Four upright posts carry a drone's battery packs and its payload. They hang from above and would sway, so we need a part that joins each neighbouring pair: four per aircraft, 320 a year.

Take the middle between two posts as datum. The posts are 16 mm square and stand at 150 mm to either side. Each has two M6 threads in its outer face, 16 mm above and 16 mm below the datum.

On two of the four ties, sponge buffers 76 mm long clip to the lower edge at -96, 0 and 96 mm. They grip it 5 mm deep and press on the packs, whose tops lie 33.5 mm below the datum. The buffers can bridge 8 to 13 mm.

A drifting landing pushes packs and payload sideways with half their weight, which puts about 45 N m into each end of a tie, in its own plane. It works outdoors, in damp air.

The tie must be stiff in its own plane and can be thin across it, so it is a flat plate: 2 mm 7075-T6, laser-cut and anodised, 314 x 46 mm. Two screws at each post, 32 mm apart, turn posts and ties into a stiff frame; one screw would be a hinge.

Three windows of 80 x 26 mm save weight. They leave rims 10 mm high, deep enough for the buffers' 5 mm grip, and 12 mm bars between them. The lower edge lies 23 mm under the datum, so a buffer bridges 10.5 mm to the packs.

The windows set the stress. 45 N m at both ends gives 300 N of shear, 150 N a rim. Over half a window that is 150 x 40 / 33 mm³ = 180 MPa, plus about 40 MPa from the overall bending: 220 of some 480 MPa. The windows' corners have 8 mm radii, because the rims bend most there.

CAD program (FreeCAD, mm):

```python
"""Post tie. Four of them join the posts, so that packs and payload can't sway; those at the ends also hold the packs down."""

import FreeCAD as App
import Part
from FreeCAD import Vector

CLEAR = {3: 3.4, 4: 4.5, 5: 5.5, 6: 6.6, 8: 9, 10: 10.5}
SIDES = (1, -1)


def corners(x, y):
    return [(a * x, b * y) for b in SIDES for a in SIDES]


PAYLOAD_HALF = 150                # from the middle to each post
TIE = 2
TIE_ROW = 16
TIE_EDGE = 7
TIE_WINDOW = (80, 26, 8)
TIE_WINDOW_STEP = 92
TIE_SCREWS = corners(PAYLOAD_HALF, TIE_ROW)


def rounded_plate(length, width, radius, thickness, x=0):
    plate = Part.makeBox(length, width, thickness, Vector(x - length / 2, -width / 2, 0))
    upright = [e for e in plate.Edges
               if abs(e.Vertexes[0].Z - e.Vertexes[1].Z) > thickness / 2]
    return plate.makeFillet(radius, upright)


def post_tie(thickness):
    tie = rounded_plate(2 * (PAYLOAD_HALF + TIE_EDGE), 2 * (TIE_ROW + TIE_EDGE), 3, thickness)
    windows = [rounded_plate(*TIE_WINDOW, thickness, i * TIE_WINDOW_STEP) for i in (-1, 0, 1)]
    holes = [Part.makeCylinder(CLEAR[6] / 2, thickness, Vector(x, y, 0)) for x, y in TIE_SCREWS]
    return tie.cut(windows + holes)


result = post_tie(TIE)
Part.show(result)
```
